Datum: the centre of the swivel on which a shower head turns.

- Job: carry the head, let it tilt 20° every way and spin, and pass 6.1 L/min of water into it.
- Runs as an 18 mm sphere between a plastic ring ahead and a rubber seat behind, which seals on a circle 13 mm across. The water inlet must stay inside that circle at full tilt.
- A nut's conical mouth, made for a 10 mm stem, stops the tilt from 6.2 to 8.5 mm ahead. Nut and ring go on over the front end; the narrowest opening is 15.2 mm.
- Head: female M12 × 1, back face 13.5 mm ahead, with a counterbore 13 mm wide and 2.2 mm deep for an O-ring of 1.5 mm cord. The water chamber's floor is 20.5 mm ahead.
- Tightened from the ball's end, the only end within reach.
- Bending in the stem: 7.5 N m from a knock.
- 5 to 70 °C; 20,000 a year.

A ball pressed on a separate stem would add a joint under bending and water, so both are one piece of CW617N brass, turned from bar. The sphere is finished in one pass, polished and plated, since the rubber seals on it.

The stem is 10 mm with a 6 mm bore. Its section modulus is 85 mm³, so 7.5 N m gives 88 MPa, against a yield of around 200 MPa. Water runs through at 3.6 m/s.

The tail is cut flat 8.3 mm behind the centre, with an edge 7 mm across. At 20° that edge reaches 6.1 mm from the axis, inside the seal's 6.5 mm. A 5.1 mm hexagon socket, 6 mm deep, takes a 5 mm key there and is also the way in for the water.

In front the stem flares to a 14.8 mm collar, which bottoms on the head and still passes the nut. Beyond it a 10.6 mm neck leaves 1.2 mm for the O-ring, a 20% squeeze. Then comes the M12 thread, ending flush with the chamber's floor.

The model, in CadQuery:

```python
"""Ball."""

import cadquery as cq
from math import cos, pi, sqrt

COVER_T = 6
LEAD = 0.5
DRILL_POINT = 0.3  # of the diameter, at 118 degrees
BOSS_H = 2
PORT_D = 13
DISH_H = 1
HEAD_AT = 25
PIVOT_AT = 9.5
BALL_D, BALL_TAIL, STEM_D, STEM_FILLET, STEM_BORE = 18, 8.3, 10, 1.2, 6
COLLAR_D, COLLAR_T, FLARE, KEY_AF, KEY_DEPTH = 14.8, 0.6, 1.8, 5.1, 6  # flared collar, and socket for a 5 mm ISO 2936 key
STEM_THREAD = 12
GLAND_W = 2.2
GLAND_DEPTH = 1.2
COLLAR_Z = HEAD_AT - BOSS_H - PIVOT_AT
FLARE_Z = COLLAR_Z - COLLAR_T - FLARE
STEM_END = HEAD_AT + COVER_T - DISH_H - PIVOT_AT

# ball, stem, flared collar, gland and thread in one turned profile
ball = (
    cq.Workplane("XZ")
    .moveTo(0, -BALL_TAIL)
    .lineTo(sqrt((BALL_D / 2) ** 2 - BALL_TAIL**2), -BALL_TAIL)
    .threePointArc((BALL_D / 2, 0), (STEM_D / 2, sqrt(BALL_D**2 - STEM_D**2) / 2))
    .lineTo(STEM_D / 2, FLARE_Z)
    .lineTo(COLLAR_D / 2, FLARE_Z + FLARE)
    .lineTo(COLLAR_D / 2, COLLAR_Z)
    .lineTo(PORT_D / 2 - GLAND_DEPTH, COLLAR_Z)
    .lineTo(PORT_D / 2 - GLAND_DEPTH, COLLAR_Z + GLAND_W)
    .lineTo(STEM_THREAD / 2, COLLAR_Z + GLAND_W)
    .lineTo(STEM_THREAD / 2, STEM_END - LEAD)
    .lineTo(STEM_THREAD / 2 - LEAD, STEM_END)
    .lineTo(0, STEM_END)
    .close()
    .revolve(360, (0, 0), (0, 1))
)

# both ends of the plain stem
ball = (
    ball.edges("%CIRCLE")
    .filter(lambda e: abs(2 * e.radius() - STEM_D) < 0.01)
    .fillet(STEM_FILLET)
)

# bore from the top, with its drill point
bore_z = KEY_DEPTH - BALL_TAIL
bore = (
    cq.Workplane("XZ")
    .polyline([
        (0, bore_z - DRILL_POINT * STEM_BORE),
        (STEM_BORE / 2, bore_z),
        (STEM_BORE / 2, STEM_END + KEY_DEPTH),
        (0, STEM_END + KEY_DEPTH),
    ])
    .close()
    .revolve(360, (0, 0), (0, 1))
)

# key socket, with corners on the x axis
socket = (
    cq.Workplane("XY", origin=(0, 0, -BALL_TAIL))
    .polygon(6, KEY_AF / cos(pi / 6))
    .extrude(KEY_DEPTH)
)

result = ball.cut(bore).cut(socket)
```
